A 9 mm thick wiring harness passes through a hollow steel pivot in a robot's elbow, and twists and rubs there as the joint swings through 290°. The pivot's bore is 16 mm and runs 29 mm inward from its outer face, the datum; on that face four screw heads of 5.7 mm stand on a 27.5 mm circle. Keep the harness off the steel edges at both ends, where it bends away sharply, and leave it room to turn; one is needed in each of 400 arms a year.

The harness needs a smooth, slippery surface between it and the steel, so I line the whole bore with acetal, turned from rod.

The outside is 16.08 mm and presses into the 16 mm bore with 0.08 mm of interference, so no glue or screw is needed. The bore is 14 mm, which leaves 5 mm of play round a 9 mm harness. The wall is about 1 mm.

At the outer end a collar 1.2 mm thick lies on the pivot's face and stops the liner from creeping inward. It is 21.5 mm across, because the screw heads leave a circle of 21.8 mm. Its mouth is rounded at 2 mm. At the inner end the liner stands 1 mm out of the pivot and opens gently to 15 mm, so a bending wire touches plastic and not the steel rim. Left plain, the plastic rim itself would end in a sharp corner at 15 mm, and the harness would bend and twist over it. So I round that corner at 0.5 mm; this takes 0.42 mm of the end face, which is 0.54 mm wide, so the radius fits.

CAD program (build123d, mm):

```python
"""Trunnion liner; the trunnion is the elbow's hollow pivot.

The axis runs along y, at x = 0 and z = 380. The pivot's outer face, the datum, lies at y = 67, and inward is -y.
"""

import math
from typing import NamedTuple
from build123d import *

ARM_LENGTH = 380
LEAD = 0.5  # lead-in chamfer
BREAK = 0.3  # chamfer on turned edges
PLAY = 0.04  # the press fit adds twice this to the bore's diameter
PITCH = {3: 0.5, 4: 0.7, 5: 0.8, 6: 1, 8: 1.25, 9: 0.75, 10: 1.5, 12: 1, 22: 1.5, 36: 1.5}
CLEAR = {3: 3.4, 4: 4.5, 5: 5.5, 6: 6.6, 8: 9, 10: 11}
HERE = Location()


def spot(axis, a, b, h):
    """The point h along an axis and (a, b) across it."""
    return Vector({"X": (h, a, b), "Y": (a, h, b), "Z": (a, b, h)}[axis[-1]])


def sign(side):
    return -1 if side[0] == "-" else 1


def facing(side, level, at=(0, 0), turn=0):
    """A place whose z looks toward a side, such as "-Y"."""
    return Plane(spot(side, *at, level), spot(side, 1, 0, 0), spot(side, 0, 0, sign(side))).location * Rot(0, 0, turn)


def ring(diameter, count, start=0, at=(0, 0)):
    angles = [math.radians(start + 360 * k / count) for k in range(count)]
    return tuple((at[0] + diameter / 2 * math.cos(a), at[1] + diameter / 2 * math.sin(a)) for a in angles)


def arcs(corners, inset=0):
    """For each corner (a, b, radius) of a closed outline that is moved inward by inset: its point, or three points of its arc."""
    points = [complex(*c[:2]) for c in corners]
    hand = math.copysign(1, sum((p.conjugate() * q).imag for p, q in zip(points, points[1:] + points[:1])))
    found = []
    for corner, before, point, after in zip(corners, points[-1:] + points, points, points[1:] + points[:1]):
        come, go = (point - before) / abs(point - before), (after - point) / abs(after - point)
        bend = math.atan2((go / come).imag, (go / come).real)
        inward = 1j * hand * (come + go) / abs(come + go)
        point += inward * inset / math.cos(bend / 2)
        if len(corner) > 2 and corner[2]:
            convex = math.copysign(1, bend * hand)
            radius = max(corner[2] - convex * inset, 0.2)
            leg = radius * abs(math.tan(bend / 2))
            found.append([point - come * leg, point + inward * convex * radius * (1 / math.cos(bend / 2) - 1), point + go * leg])
        else:
            found.append([point])
    return [[(p.real, p.imag) for p in corner] for corner in found]


def closed(corners):
    edges = []
    for corner, following in zip(corners, corners[1:] + corners[:1]):
        if len(corner) == 3:
            edges.append(Edge.make_three_point_arc(*corner))
        if (following[0] - corner[-1]).length > 1e-6:
            edges.append(Edge.make_line(corner[-1], following[0]))
    return Wire(edges)


def outline(axis, corners, level, inset=0):
    return closed([[spot(axis, *p, level) for p in corner] for corner in arcs(corners, inset)])


def turn(axis, profile, at=(0, 0), mode=Mode.ADD):
    """Revolves a profile of (diameter, level, corner radius)."""
    half = arcs([(p[0] / 2, *p[1:]) for p in profile])
    face = Face(closed([[spot(axis, at[0], at[1] - r, h) for r, h in corner] for corner in half]))
    revolve(face, Axis(spot(axis, *at, 0), spot(axis, 0, 0, 1)), mode=mode)


def broken(profile, size=BREAK):
    """A turned profile with a chamfer on each square outside corner, but for those with a radius or a short side."""
    points = [complex(p[0] / 2, p[1]) for p in profile]
    hand = math.copysign(1, sum((p.conjugate() * q).imag for p, q in zip(points, points[1:] + points[:1])))
    found = []
    for corner, before, point, after in zip(profile, points[-1:] + points, points, points[1:] + points[:1]):
        come, go = point - before, after - point
        square = hand * (go / come).imag > 0.99 * abs(go / come)
        if square and corner[0] and len(corner) == 2 and min(abs(come), abs(go)) > 2.5 * size:
            found += [(2 * p.real, p.imag) for p in (point - come / abs(come) * size, point + go / abs(go) * size)]
        else:
            found.append(corner)
    return tuple(found)


class Holes(NamedTuple):
    """Round cuts that open toward a side. kind: drill, tap, ream, flat (counterbore), bore (milled) or seat (a fit, with lead-in)."""
    side: str
    level: float
    spots: tuple
    d: float
    depth: float
    kind: str = "drill"
    frame: Location = HERE

    def solids(self):
        r, deep = self.d / 2, -self.depth
        profile = [(0, 0), (r + LEAD, 0), (r, -LEAD)] if self.kind == "seat" else [(0, 0), (r, 0)]
        profile.append((r, deep))
        if self.kind == "tap":
            r, deep = r - PITCH[self.d] / 2, deep - 2 * PITCH[self.d]
            profile += [(r, -self.depth), (r, deep)]
        profile.append((0, deep - r * math.tan(math.radians(20)) * (self.kind in ("tap", "drill"))))
        cutter = Solid.revolve(Face(outline("Y", profile, 0)), 360, Axis.Z)
        return [cutter.moved(self.frame * facing(self.side, self.level, p)) for p in self.spots]


class Bolts(NamedTuple):
    """A pattern of screws through a joint face, heads toward a side; grip is what lies between head and face."""
    side: str
    face: float
    spots: tuple
    size: int
    length: int
    grip: float
    head: str = "Screw"
    frame: Location = HERE

    @property
    def under(self):
        return self.face + sign(self.side) * self.grip

    @property
    def tapped(self):
        return Holes(self.side, self.face, self.spots, self.size, math.ceil(self.length - self.grip + 1.5 * PITCH[self.size]), "tap", self.frame)

    @property
    def clear(self):
        return Holes(self.side, self.under, self.spots, CLEAR[self.size], self.grip + LEAD, "drill", self.frame)

    @property
    def places(self):
        return [self.frame * facing(self.side, self.under, p) for p in self.spots]

    def sunk(self, diameter, depth):
        return Holes(self.side, self.under + sign(self.side) * depth, self.spots, diameter, depth, "flat", self.frame)


def machine(*features):
    """Cuts the faces and bores one by one, then all the small holes."""
    small = [f for f in features if f.kind in ("drill", "tap")]
    for feature in features:
        if feature not in small:
            add(feature.solids(), mode=Mode.SUBTRACT)
    if small:
        add([cutter for feature in small for cutter in feature.solids()], mode=Mode.SUBTRACT)


J3_AT = (0, ARM_LENGTH)
TRUNNION_BORE = 16
TRUNNION_SEAT = 64
LINER_BORE = 14
TRUNNION_BOLTS = Bolts("+Y", TRUNNION_SEAT, ring(27.5, 4, 25, J3_AT), 3, 8, 3, "Button screw")
ELBOW_PAD = 40
LINER, LINER_START, LINER_END = TRUNNION_BORE + 2 * PLAY, ELBOW_PAD - 3, TRUNNION_BOLTS.under + 1.2  # keeps the harness off the steel
LINER_PROFILE = broken(((LINER_BORE, LINER_START + 3, 5), (LINER_BORE + 1, LINER_START, 0.5), (LINER, LINER_START), (LINER, TRUNNION_BOLTS.under), (21.5, TRUNNION_BOLTS.under), (21.5, LINER_END),
                        (LINER_BORE, LINER_END, 2)))


def turned(axis, profile, *cuts, at=(0, 0)):
    with BuildPart() as piece:
        turn(axis, profile, at)
        machine(*cuts)
    return piece.part


result = turned('Y', LINER_PROFILE, at=J3_AT)
```
